A hollow shaft is needed for a robot joint's motor, 1,500 a year, to carry 1.07 Nm at 3,000 rpm and 85 N of thrust either way. From its rear end, 25 × 32 × 4 bearings sit at 1.9 to 5.9 mm and 34.3 to 38.3 mm, a 17.5 mm long rotor with a 27 mm bore is bonded on from 16.3 mm, and a gear cam with a 25 mm recess, 1.5 mm deep, is drawn onto the front end at 42.2 mm by six M2 screws on 20.5 mm; an encoder hub clamps the rear bearing by four M1.6 screws on 21.5 mm. A 1 mm brake disc at 9.3 to 10.3 mm must slide on from the rear and pass 1.0 Nm, between fixed rings of 34 mm bore and in front of a fixed lip of 29.5 mm bore at 6.1 to 7.2 mm, while a 12 mm tube runs inside on an 18 × 4 bearing at the rear and a 16 × 3 seal at the front.

The disc's drive settles the material. Lugs rattle in their slots at every stop, so the shaft is 420 stainless, which can be hardened, with bearing and rotor seats ground in one holding afterwards.

A 31.5 mm collar passes inside the 34 mm rings and starts at 7.9 mm, 0.7 mm in front of the lip. Six slots, 4.2 mm wide, open to the rear so that the disc slides on, and end at 11 mm, clear of the disc. At 1.0 Nm each lug presses with about 11 N.

The rear bearing stops against a 27 mm shoulder at 5.9 mm, which takes the thrust one way; the clamped hub takes it the other way. The rotor stops at a 28.5 mm shoulder, on a seat 0.05 mm under its bore for adhesive. The front journal runs on past its bearing and centres the cam.

Inside, the bore opens to 23 mm between the ends. This takes out inertia and leaves a 2 mm wall under the rotor.

The model, in CadQuery:

```python
"""Motor shaft."""

from math import radians, tan
import cadquery as cq

EDGE, LEAD_IN, SEAM = 0.2, 0.3, 0.1  # broken edge, lead-in chamfer, gap at a face that must not bear
FINE_PLAY = 0.01
GLUE_PLAY = 0.05
BEARING_PRESS = 0.01
PITCH = {1.6: 0.35, 2: 0.4, 2.5: 0.45, 3: 0.5}
DRILL_POINT = 140
CAP_H = 14.4
SHELL_H = 44
Z_SHELL = CAP_H + SEAM
Z_SPLINE = Z_SHELL + SHELL_H
SPLINE_PILOT_H = 1.5
CAM_SCREW_R = 10.25
CAM_SCREWS = 6
CAM_THREAD = 4.5
STACK = 17
ROTOR_BORE = 27
MOTOR_BEARING, TUBE_BEARING = (25, 32, 4), (12, 18, 4)  # 6705 and 6701; the front 6705's seals keep the gear's grease from the motor
TUBE_SEAL = (12, 16, 3)
FRONT_H = 7
FRONT_SEAT_Z = 0.7
SHAFT_L, SHAFT_BORE, SHAFT_BORE_DEPTH, SHAFT_NECK_BORE, ROTOR_STOP_D = 42.2, 16.5, 35, 14, 28.5
SHAFT_RELIEF = (23, 7, 33.5, 0.8)  # takes inertia out of the shaft: diameter, from, to, corner radius
REAR_JOURNAL, COLLAR_D, COLLAR_Z, COLLAR_H = 5.9, 31.5, 7.9, 3.6
DRIVE_SLOTS, DRIVE_SLOT_R = 6, 14.8  # in the collar, for the friction disc's lugs
DRIVE_SLOT_W, DRIVE_SLOT_END, DRIVE_SLOT_CORNER = 4.2, 11, 0.5
Z_FRONT = Z_SPLINE - SPLINE_PILOT_H - SEAM - FRONT_H
Z_STACK = Z_FRONT - STACK
Z_ROTOR = Z_STACK - LEAD_IN
Z_SHAFT = Z_SPLINE - SHAFT_L
SLEEVE_D = 27
WEB_SCREW_R, WEB_SCREWS, WEB_THREAD = 10.75, 4, 4.2  # they draw the hub against the rear bearing; nothing is pressed
ROTOR_STOP, FRONT_JOURNAL, ROTOR_SEAT = Z_ROTOR - Z_SHAFT, Z_FRONT + FRONT_SEAT_Z - Z_SHAFT, ROTOR_BORE - GLUE_PLAY
JOURNAL, REAR_JOURNAL_D = MOTOR_BEARING[0] + BEARING_PRESS, MOTOR_BEARING[0] - FINE_PLAY
SHAFT_OUT = [(REAR_JOURNAL_D, 0, LEAD_IN), (REAR_JOURNAL_D, REAR_JOURNAL), (SLEEVE_D, REAR_JOURNAL, EDGE), (SLEEVE_D, COLLAR_Z), (COLLAR_D, COLLAR_Z, 0.8),
             (COLLAR_D, COLLAR_Z + COLLAR_H, EDGE), (ROTOR_STOP_D, COLLAR_Z + COLLAR_H), (ROTOR_STOP_D, ROTOR_STOP), (ROTOR_SEAT, ROTOR_STOP),
             (ROTOR_SEAT, FRONT_JOURNAL, LEAD_IN), (JOURNAL, FRONT_JOURNAL), (JOURNAL, SHAFT_L, 0.4)]
TUBE_BEARING_SEAT = TUBE_BEARING[1] - BEARING_PRESS
SHAFT_IN = [(TUBE_BEARING_SEAT, 0, LEAD_IN), (TUBE_BEARING_SEAT, TUBE_BEARING[2]), (SHAFT_BORE, TUBE_BEARING[2]), (SHAFT_BORE, SHAFT_BORE_DEPTH, 0, 1),
            (SHAFT_NECK_BORE, SHAFT_BORE_DEPTH), (SHAFT_NECK_BORE, SHAFT_L - TUBE_SEAL[2]), (TUBE_SEAL[1], SHAFT_L - TUBE_SEAL[2]), (TUBE_SEAL[1], SHAFT_L, LEAD_IN)]


def half_section(outside, inside):
    """The face that a turned piece is revolved from."""
    corners = [*outside, *reversed(inside)]
    points = [(c[0] / 2, c[1]) for c in corners]
    section = cq.Sketch().polygon([*points, points[0]])
    for d, z, *edge in corners:
        if edge:
            section.reset().vertices(cq.selectors.NearestToPointSelector((d / 2, z, 0)))
            if len(edge) == 1:
                section.chamfer(edge[0])
            else:
                section.fillet(edge[1])
    return section.reset()


def drill_depth(size, thread):
    """A blind tapped hole is drilled three pitches deeper than its thread."""
    return thread + 3 * PITCH[size]


def tapped(size, thread, radius, count, z=0, way=-1):
    """A circle of blind tapped holes, to be cut; way is their direction along z."""
    drill_r, depth = (size - PITCH[size]) / 2, drill_depth(size, thread)
    point = drill_r / tan(radians(DRILL_POINT / 2))
    hole = (
        cq.Workplane("XZ")
        .polyline([(0, 0), (size / 2, 0), (size / 2, way * thread), (drill_r, way * thread),
                   (drill_r, way * depth), (0, way * (depth + point))])
        .close()
        .revolve(360, (0, 0, 0), (0, 1, 0))
        .val()
    )
    return (
        cq.Workplane("XY", origin=(0, 0, z))
        .polarArray(radius, 0, 360, count)
        .eachpoint(lambda loc: hole.moved(loc), True)
    )


shaft = (
    cq.Workplane("XZ")
    .placeSketch(half_section(SHAFT_OUT, SHAFT_IN))
    .revolve(360, (0, 0, 0), (0, 1, 0))
)

relief = (
    cq.Workplane("XY", origin=(0, 0, SHAFT_RELIEF[1]))
    .circle(SHAFT_RELIEF[0] / 2)
    .extrude(SHAFT_RELIEF[2] - SHAFT_RELIEF[1])
    .edges("%CIRCLE")
    .fillet(SHAFT_RELIEF[3])
)

slots = (
    cq.Workplane("XY")
    .polarArray(DRIVE_SLOT_R + DRIVE_SLOT_W / 2, 0, 360, DRIVE_SLOTS)
    .slot2D(2 * DRIVE_SLOT_W, DRIVE_SLOT_W)
    .extrude(DRIVE_SLOT_END)
    .faces(">Z")
    .edges()
    .fillet(DRIVE_SLOT_CORNER)
)

result = (
    shaft.cut(relief)
    .cut(slots)
    .cut(tapped(1.6, WEB_THREAD, WEB_SCREW_R, WEB_SCREWS, way=1))
    .cut(tapped(2, CAM_THREAD, CAM_SCREW_R, CAM_SCREWS, SHAFT_L))
)
```
